Front half of a toy robot's left upper arm. In mm from the shoulder: x down, y to the body, z forward from the seam.

- Torso bores 14.2 at y 22.9 to 24.4 and y 38.8 to 40.3. Beyond, y 40.7 to 46.7, a sprung frame leaves 18.3 and has two 35° teeth; the arm must click every 22.5° and not pull out.
- Elbow axis at x 42, arm leaning out 2°. The forearm's tongue is 26 round and 13 thick, with pegs of 7 inward and 11.8 outward. An O-ring, cord 1.5, sits on the outer peg 7.6 from the tongue's middle and must brake it.
- The forearm bends 81° forward.
- Screws 2.6 × 8 through the rear half at (−14, 0) and (18.5, 0).
- Torque: shoulder 0.3 N·m, elbow 0.14 N·m.
- 100,000 a year.

Shoulder and elbow axes both lie in the seam, so this half carries half of every bearing and traps the tongue when it closes. It is moulded in ABS, 1.5 mm thick but for the peg's wall at 2.8 mm, its flange at 3 mm, the ball's end face toward the body at 3 mm, the elbow's cheeks at 2.9 mm, the tips of the two barrels on the ball's outer side at 3.3 mm, the shoulder's shield at 1.9 mm and the three rivets on its raised plate at 2.9 mm. Left solid, that plate would be 3.6 mm thick, and 6.5 mm over the upper screw's boss if the pilot hole ended at z 17, and would show sink marks; so the core rises under it from z 19.9 to z 22, 1.5 mm inside the plate's sides, and the pilot hole goes on to z 22 too, which leaves 1.5 mm.

The shoulder peg is 14 mm with an 8.4 mm bore, to keep its wall even. An 18 mm flange behind the torso's inner bearing stops it pulling out. The flange's rim has its share of sixteen notches, 0.5 mm deep to their flat floors. They face across the pull, so a slide forms them.

At the elbow a slot 13.6 mm wide is open to the front for its whole length, so that the forearm can rise. Ribs beside it form cheeks with the peg bores. The outer cheek has a 14 mm gland that squeezes the O-ring by 0.4 mm. That squeeze also pushes the halves apart, so two ribs tie the outer cheek to the lower screw's boss. The shoulder is a 48 mm ball, flattened in front.

CAD program (CadQuery, mm):

```python
"""Upper arm front left. It is drawn as the right one, with y to the body, and then mirrored: in the result the body lies toward -y."""

import math
import cadquery as cq


def oblong(x0, x1, y0, y1):
    return [(x0, y0), (x1, y0), (x1, y1), (x0, y1)]


ARM_Y = 73.5  # middle of a shoulder
SPLAY = 2  # the arms stand out from the body, so that the hands swing past the calves
ELBOW = 42  # shoulder to elbow
WALL = 1.5
RIB = 1.0  # at its tip
DRAFT, FINE = 1, 0.6  # degrees on walls; on ribs, bosses and pins
TALL = 70  # higher than any shell
PLAY = 0.1  # a side, between mouldings
RUN = 0.2
PEG, FLANGE, PEG_BORE = 14, 18, 8.4  # neck, shoulders and wrist
CORD = 1.5
PEG_RING = 11.5
GROOVE_W = 2
LEAD = 0.3  # the lead-in chamfer of a peg
PILOT, BOSS = 2.1, 5.5
SPIGOT, SPIGOT_H = 4.4, 1.5  # on each boss: it locates the other half
SHOULDER_FACE = 50.6
DETENT_W = 6
DETENT_Y = 26.8
NOTCHES, NOTCH_DEPTH, NOTCH_SLOPE = 16, 0.6, 35  # round each shoulder peg's flange
BALL_D, BALL_FRONT = 48, 20.5
CAP_X, CAP_D = -24.7, 29
ARM = [(12, -14.6, 14.6, 16.3, 5), (30, -14.3, 14.3, 16.1, 5), (39, -14, 14, 15.1, 5), (47, -13.8, 13.8, 13.2, 5),
    (53, -13.5, 13.5, 9.5, 5), (56.2, -13.2, 13.2, 3.5, 5)]
SHIELD = [(-17, 8, 3), (-17, -8, 3), (-8, -15, 8), (10, -15.5, 10), (17.5, 0, 14), (10, 15.5, 10), (-8, 15, 8)]
SHOULDER_PLATE = [(-17, 9, 1), (-6, 6.5, 1), (-6, -6.5, 1), (-17, -9, 1)]
SHOULDER_RIVETS = [(-13.5, -4.2), (-13.5, 4.2), (-9, 0)]
BARRELS, BARREL_Y, BARREL_D, BARREL_HOOD, BARREL_Z = (-6, 6.5), -20.6, 6.4, 10, 8  # each stands in a scoop, on a hood that runs out to the rear
ARM_SCREWS = [(-14, 0, 0, 22), (18.5, 0, 0, 13)]  # the upper pilot hole ends a wall's thickness under the shoulder plate's top
TONGUE_D = 26
TONGUE_T = 13
ELBOW_PEG = 7
ELBOW_BRAKE, ELBOW_RING, ELBOW_CHEEK = PEG_RING + 0.3, 7.6, 3  # an O-ring is stretched on the link's outer peg, this far from the middle, and squeezed in the cheek
ELBOW_SQUEEZE = 0.4  # of that O-ring, which holds the forearm's weight
ARM_RIB_TIP = 0.5  # the upper arm's ribs end short of the seam, so that the halves close on their rims


def tan(degrees):
    return math.tan(math.radians(degrees))


def polar(radius, degrees):
    return radius * math.cos(math.radians(degrees)), radius * math.sin(math.radians(degrees))


def count_to(values, x):
    """How many of the rising values lie at or below x."""
    return sum(v <= x for v in values)


def running(steps):
    """The distance run before each step and after the last."""
    run = [0]
    for step in steps:
        run.append(run[-1] + step)
    return run


def outline(points, z=0, inset=0):
    """A closed wire at height z through corners (x, y) or (x, y, radius), drawn in by inset."""
    spots = [cq.Vector(p[0], p[1], z) for p in points]
    way = math.copysign(1, sum(a.cross(b).z for a, b in zip(spots, spots[1:] + spots[:1])))
    corners = []
    for k, p in enumerate(spots):
        a, b = (p - spots[k - 1]).normalized(), (spots[(k + 1) % len(spots)] - p).normalized()
        turn, along = a.cross(b).z, 1 + a.dot(b)
        p = p + cq.Vector(0, 0, way).cross(a + b) * (inset / along)
        radius = max(points[k][2] - inset * math.copysign(1, turn * way), 0.2) if points[k][2:] else 0
        reach = radius * abs(turn) / along
        corners.append([p - a * reach, p + (b - a).normalized() * (math.hypot(radius, reach) - radius), p + b * reach] if radius else [p])
    edges = []
    for corner, following in zip(corners, corners[1:] + corners[:1]):
        edges += [cq.Edge.makeThreePointArc(*corner)] if corner[1:] else []
        edges.append(cq.Edge.makeLine(corner[-1], following[0]))
    return cq.Wire.assembleEdges(edges)


def pad(points, z0, z1, draft=DRAFT, bevel=0, inset=0):
    """An outline extruded from z0 to z1. It narrows upward by draft (widens, if negative); its top edge has a bevel."""
    levels = [(z0, 0), (z1 - bevel, 0), (z1, bevel)] if bevel else [(z0, 0), (z1, 0)]
    wires = [outline(points, z, inset + more + (z - z0) * tan(draft)) for z, more in levels]
    return cq.Workplane(obj=cq.Solid.makeLoft(wires, True))


def rib(x0, x1, y0, y1, tip=0):
    """A rib that hangs from a shell's roof down to tip."""
    return pad(oblong(x0, x1, y0, y1), tip, TALL, -FINE)


def post(x, y, d, z0, z1, draft=FINE):
    cone = cq.Solid.makeCone(d / 2, d / 2 - (z1 - z0) * tan(draft), z1 - z0)
    return cq.Workplane(obj=cone.moved(cq.Location(cq.Vector(x, y, z0), cq.Vector(0, 0, 1), 37)))


def stud(x, y, d, z0, z1, blend=None):
    """A post with a blended top edge; without a blend named, a rivet's dome."""
    solid = post(x, y, d + 2 * (z1 - z0) * tan(DRAFT), z0, z1, DRAFT)
    return solid.faces(">Z").edges().fillet(blend or 0.44 * d)


def roll(profile, origin=(0, 0, 0), axis=(1, 0, 0)):
    """Points (along, radius) revolved about a level axis."""
    rim = [(profile[0][0], 0), *profile, (profile[-1][0], 0)]
    plane = cq.Plane(origin=origin, xDir=axis, normal=(-axis[1], axis[0], 0))
    return cq.Workplane(plane).polyline(rim).close().revolve(360, (0, 0, 0), (1, 0, 0))


def peg(x, y, d, tip, root):
    """A straight peg with a lead-in at its tip."""
    return (
        cq.Workplane("XY", origin=(x, y, tip))
        .transformed(rotate=(0, 0, 37))
        .circle(d / 2)
        .extrude(root - tip)
        .faces("<Z")
        .edges()
        .chamfer(LEAD)
    )


def row_at(rows, x):
    """(y0, y1, top, n) at x, on curves that pass through the rows and never overshoot them."""
    x = min(max(x, rows[0][0]), rows[-1][0])
    k = min(count_to([r[0] for r in rows], x), len(rows) - 1) - 1
    rates = [[(v - u) / (b[0] - a[0]) for u, v in zip(a[1:], b[1:])] for a, b in zip(rows, rows[1:])]
    slopes = [rates[0], *([2 * p * q / (p + q) if p * q > 0 else 0 for p, q in zip(a, b)] for a, b in zip(rates, rates[1:])), rates[-1]]
    h = rows[k + 1][0] - rows[k][0]
    t = (x - rows[k][0]) / h
    return [(1 + 2 * t) * (1 - t) ** 2 * a + t * (1 - t) ** 2 * h * p + t * t * (3 - 2 * t) * b + t * t * (t - 1) * h * q
            for a, b, p, q in zip(rows[k][1:], rows[k + 1][1:], slopes[k], slopes[k + 1])]


def section(x, y0, y1, top, n, lean, tilt=0):
    """An arch across x, from just under the parting to top. n: 2 an ellipse, 3 full, 6 nearly square. Its sides lean in, and its plane tilts."""
    y, half, high = (y0 + y1) / 2, (y1 - y0) / 2, top + 0.5
    lean = min(lean * high, 0.5 * half)
    turns = [k * math.pi / 200 for k in range(201)]
    rise = [math.sin(t) ** (2 / n) if 0 < k < 200 else 0 for k, t in enumerate(turns)]
    fine = [((half - lean * r) * math.copysign(abs(math.cos(t)) ** (2 / n), math.cos(t)), high * r) for t, r in zip(turns, rise)]
    run = running(math.dist(a, b) for a, b in zip(fine, fine[1:]))
    spots = [(count_to(run, s := run[-1] * k / 16) - 1, s) for k in range(1, 16)]
    points = [fine[0], *([a + (b - a) * (s - run[i]) / (run[i + 1] - run[i]) for a, b in zip(fine[i], fine[i + 1])] for i, s in spots), fine[-1]]
    points = [cq.Vector(x + tilt * h, y + v, h - 0.5) for v, h in points]
    ways = [cq.Vector(way * high * tilt, -lean, way * high).normalized() * (run[-1] / 16) for way in (1, -1)]
    arch = cq.Edge.makeSpline(points, tangents=ways, parameters=list(range(17)), scale=False)
    return cq.Wire.assembleEdges([arch, cq.Edge.makeLine(points[-1], points[0])])


def body(rows, wall=0, count=14):
    """A smooth half body along x through rows (x, y0, y1, top, n). With wall, the room inside it."""
    x0, x1 = rows[0][0] + wall, rows[-1][0] - wall

    def inside(x):
        near = [(row_at(rows, x + wall * t / 4), wall * math.sqrt(1 - t * t / 16)) for t in (range(-4, 5) if wall else [0])]
        return x, max(r[0] + w for r, w in near), min(r[1] - w for r, w in near), min(r[2] - w for r, w in near), row_at(rows, x)[3]

    fine = [r for k in range(121) if (r := inside(x0 + (x1 - x0) * k / 120))[2] - r[1] > 2 and r[3] > 0.8]
    run = running(math.hypot(b[0] - a[0], max(abs(v - u) for u, v in zip(a[1:4], b[1:4]))) for a, b in zip(fine, fine[1:]))
    spots = [(min(count_to(run, s := run[-1] * k / (count - 1)), len(run) - 1) - 1, s) for k in range(count)]
    even = [inside(fine[i][0] + (fine[i + 1][0] - fine[i][0]) * (s - run[i]) / (run[i + 1] - run[i])) for i, s in spots]
    tilts = [tan(DRAFT) * (1 - 2 * (r[0] - x0) / (x1 - x0)) for r in even]
    return cq.Workplane(obj=cq.Solid.makeLoft([section(*r, tan(1.5 * DRAFT), tilt) for r, tilt in zip(even, tilts)]))


def parting():
    """The core's steel under the parting plane."""
    return cq.Workplane("XY", origin=(0, 0, -60)).box(400, 400, 60, centered=(True, True, False))


def boss(x, y, low, deep):
    """A screw boss, with spigot and pilot hole."""
    return (
        post(x, y, BOSS, low, TALL, -FINE)
        .union(peg(x, y, SPIGOT, low - SPIGOT_H, low + 1))
        .cut(post(x, y, PILOT, low - 2, low + deep))
    )


def stock():
    """Plastic under the parting plane, from which pockets in the core form spigots, pegs and lugs."""
    return cq.Workplane("XY", origin=(0, 0, -55.2)).box(380, 380, 55, centered=(True, True, False))


def notched_flange():
    """A slide forms it at the end of each shoulder peg."""
    half = math.degrees(NOTCH_DEPTH / tan(NOTCH_SLOPE) / (FLANGE / 2))
    return pad([polar(FLANGE / 2 - NOTCH_DEPTH * (1 - abs(out)), 360 * k / NOTCHES + out * half) for k in range(NOTCHES) for out in (-1, -0.15, 0.15, 1)],
        0, DETENT_W, FINE)


def splayed(part):
    return part.rotate((0, 0, 0), (0, 0, 1), -SPLAY)


socket = ARM_Y - SHOULDER_FACE - 0.2
slot, flange = TONGUE_T / 2 + 0.3, ARM_Y - DETENT_Y - DETENT_W
inner, outer, gland, lip = (ELBOW_PEG + RUN) / 2, (ELBOW_BRAKE + RUN) / 2, ELBOW_BRAKE / 2 + CORD - ELBOW_SQUEEZE, ELBOW_RING + GROOVE_W / 2


def ball(wall):
    cap = roll([(CAP_X + wall - 0.3, 1), (CAP_X + wall + 0.4, CAP_D / 2 - 0.6 - wall), (CAP_X + 5 + wall, CAP_D / 2 + 0.8 - wall),
        (CAP_X + 5.5 + wall, CAP_D / 2 + 2.2 - wall), (-10, CAP_D / 2 + 3.4 - wall)])
    collar = roll([(10, 19 - wall), (socket - 2 * wall - 0.3, 13 - 0.1 * wall), (socket - 2 * wall, 5)], axis=(0, 1, 0))
    sphere = (
        cq.Workplane("XY")
        .transformed(rotate=(0, 0, 100))
        .sphere(BALL_D / 2 - wall, angle1=-10)
        .intersect(pad(oblong(-30, 30, -30, socket - 2 * wall - 1), -6, BALL_FRONT - wall))
    )
    return sphere.union(cap).union(collar)


skin = (
    ball(0)
    .union(splayed(body(ARM, count=10)))
    .union(roll([(20, PEG / 2), (flange, PEG / 2), (flange, FLANGE / 2 + 1), (flange + DETENT_W + 1, FLANGE / 2 + 1)], axis=(0, 1, 0)))
    .union(pad(SHIELD, 8, BALL_FRONT + 1.3, 3, bevel=0.8))
    .union(pad(SHOULDER_PLATE, 10, BALL_FRONT + 3, 2, bevel=0.5))
)
for x, y in SHOULDER_RIVETS:
    skin = skin.union(stud(x, y, 3, BALL_FRONT, BALL_FRONT + 4.4))
for x in BARRELS:
    skin = (
        skin.union(post(x, BARREL_Y, BARREL_HOOD, -1, BARREL_Z + 1, 2))
        .cut(post(x, BARREL_Y, BARREL_HOOD - 0.2, BARREL_Z, 30, -DRAFT))
        .union(stud(x, BARREL_Y, BARREL_D, BARREL_Z - 1, 15, 1))
        .union(stud(x, BARREL_Y, BARREL_D / 2, 12, 16.8))
    )
skin = skin.union(stock()).cut(splayed(pad(oblong(ELBOW - TONGUE_D / 2 - 0.6, 70, -slot, slot), -0.1, TALL, -FINE)))

core = (
    parting()
    .union(ball(WALL))
    .union(splayed(body(ARM, WALL, count=10)))
    .union(roll([(15, PEG_BORE / 2), (flange, PEG_BORE / 2), (flange + 2, PEG / 2 - 1), (ARM_Y, PEG / 2 - 1)], axis=(0, 1, 0)))
    .cut(splayed(rib(ELBOW - TONGUE_D / 2 - 3.2, ELBOW - TONGUE_D / 2 - 1.8, -16, 16, 7)))  # backs the bent elbow's stop
    .union(pad(SHOULDER_PLATE, 10, BALL_FRONT + 3 - WALL, 2, inset=WALL))  # hollows the raised plate, which would sink if solid
    .union(pad(SHIELD, 8, BALL_FRONT - 0.6, 3, inset=WALL + 0.2))
)
for x in BARRELS:
    core = (
        core.union(post(x, BARREL_Y, BARREL_HOOD - 2 * WALL, -1, BARREL_Z, 2))
        .cut(post(x, BARREL_Y, BARREL_HOOD + 2 * WALL, BARREL_Z - WALL, 30, -DRAFT))
        .union(post(x, BARREL_Y, BARREL_D - 2.6, 0, 13.5))
    )
# the elbow's bearings
for way in (1, -1):
    core = core.cut(splayed(rib(ELBOW - TONGUE_D / 2 - 2.5, 60, way * (slot + 0.1), way * (slot + ELBOW_CHEEK))))
# tie the outer cheek to the lower screw, so that the halves stay shut on the O-ring
core = core.cut(
    rib(ARM_SCREWS[1][0] - RIB / 2, ARM_SCREWS[1][0] + RIB / 2, -BALL_D / 2, PLAY - BOSS / 2, ARM_RIB_TIP)
).cut(splayed(rib(-BALL_D / 2, ELBOW - TONGUE_D / 2 + 1, -slot - 2 * RIB, -slot - RIB, ARM_RIB_TIP)))
for screw in ARM_SCREWS:
    core = core.cut(boss(*screw))
core = core.union(
    splayed(roll([(-11, outer), (-lip - 0.05, outer), (-lip, gland), (0, gland), (0.1, inner), (11, inner)], (ELBOW, 0, 0), (0, 1, 0)))
)

slide = pad(oblong(-11, 11, flange, 90), 0, 11, 0).cut(
    notched_flange().rotate((0, 0, 0), (1, 0, 0), -90).translate((0, flange, 0))
)

result = skin.cut(core).cut(slide).mirror("XZ")
```
